A robot's upper arm is bolted to its shoulder servo from outside, which leaves four screw holes showing. This cover hides them, takes the knocks of a sideways fall, and comes off when the servo has to be changed. It turns with the arm.

Sizes are from the shoulder axis at the servo horn's face:
- The arm is 25 mm thick fore and aft. Its flat outer face lies 26.5 mm out. Its top is 12.4 mm above the axis, and the top outer edge is rounded to 11.5 mm.
- The arm carries on downward to 32.5 mm below the axis.
- The four holes are 5.3 mm wide and centred 5.3 mm above and below, and 5.3 mm before and behind, the axis.
- The arm has a pilot hole in its front and one in its back, 18 mm out and 1.5 mm below the axis, 5.5 mm deep, for 2.2 mm tapping screws.
- 100 a year.

The cover has to slide on from outside over an arm that continues downward, so it is a shell open on its inner side and below. It is sintered in PA12, which bears knocks at a 1.8 mm wall and needs no tool for 100 a year.

It measures 25.5 x 31.4 x 33 mm, with a 15 mm radius over the arm's rounded edge. The front and back walls stand 1.4 mm off the arm. A cone-shaped boss inside each wall bridges that gap at the screw, and its slope lets the shell ride on over the arm. A 6.5 mm screw passes 1.5 mm of plastic under its head and holds 5 mm deep in the arm. The head lies in a 5 mm hole, nearly flush.

Both screws are on one line, so the shell could turn about them. Two ribs inside, 0.1 mm off the arm's flat outer face, keep its lower end from being pushed in. The other way, the top wall meets the arm after about 3 degrees. They run down between the two lower screw holes.

CAD program (FreeCAD, mm):

```python
"""Left shoulder housing."""

import FreeCAD as App
import Part
from FreeCAD import Vector

SIDES = {"Left": 1, "Right": -1}
Y = Vector(0, 1, 0)
ARM_X = (10, 26.5)
ARM_HALF = 12.5
HOUSING_X, HOUSING_Z, HOUSING_HALF, HOUSING_R, HOUSING_TOE_R = (4.5, 30), (-18, 15), 15.7, 15, 7
HOUSING_WALL, HOUSING_EDGE = 1.8, 1.5
HOUSING_SCREW_AT, HOUSING_HOLE, HOUSING_SEAT = (18, -1.5), 5, 14  # a screw lies sunk in the hole of each face


def block(x, y, z):
    corner = Vector(min(x), min(y), min(z))
    return Part.makeBox(abs(x[1] - x[0]), abs(y[1] - y[0]), abs(z[1] - z[0]), corner)


def stud(at, along, d, length):
    return Part.makeCylinder(d / 2, length, at, along)


def round_corner(shape, x, z, radius):
    """Round the edge that runs along y through (x, z)."""
    edges = [e for e in shape.Edges if e.CenterOfMass.distanceToPoint(Vector(x, 0, z)) < 1e-4]
    return shape.makeFillet(radius, edges)


def make_left_shoulder_housing():
    (x0, x1), (z0, z1), wall = HOUSING_X, HOUSING_Z, HOUSING_WALL
    inside, (x, z) = HOUSING_HALF - wall, HOUSING_SCREW_AT

    housing = block((x0, x1), (-HOUSING_HALF, HOUSING_HALF), (z0, z1))
    housing = round_corner(housing, x0, z0, HOUSING_TOE_R)
    housing = round_corner(housing, x1, z1, HOUSING_R)
    end_edges = [e for e in housing.Edges if abs(abs(e.CenterOfMass.y) - HOUSING_HALF) < 1e-4]
    housing = housing.makeFillet(HOUSING_EDGE, end_edges)

    cavity = block((x0, x1 - wall), (-inside, inside), (z0, z1 - wall))
    cavity = round_corner(cavity, x1 - wall, z1 - wall, HOUSING_R - wall)
    housing = housing.cut(cavity)

    for s in SIDES.values():
        inward = Y * -s
        # a boss on the arm's side, sloped to slide on
        boss = Part.makeCone(5, 3.2, inside - ARM_HALF, Vector(x, s * inside, z), inward)
        housing = housing.fuse(boss).removeSplitter()
        face = Vector(x, s * HOUSING_HALF, z)
        housing = housing.cut(stud(face, inward, HOUSING_HOLE, HOUSING_HALF - HOUSING_SEAT))
        housing = housing.cut(stud(face, inward, 2.5, HOUSING_HALF - ARM_HALF))
        # a rib on the arm's outer face keeps it from turning
        rib = block((ARM_X[1] + 0.1, x1 - wall), (s * 1, s * 2.5), (z0 + 2, 0))
        housing = housing.fuse(rib).removeSplitter()
    return housing


result = make_left_shoulder_housing()
Part.show(result)
```
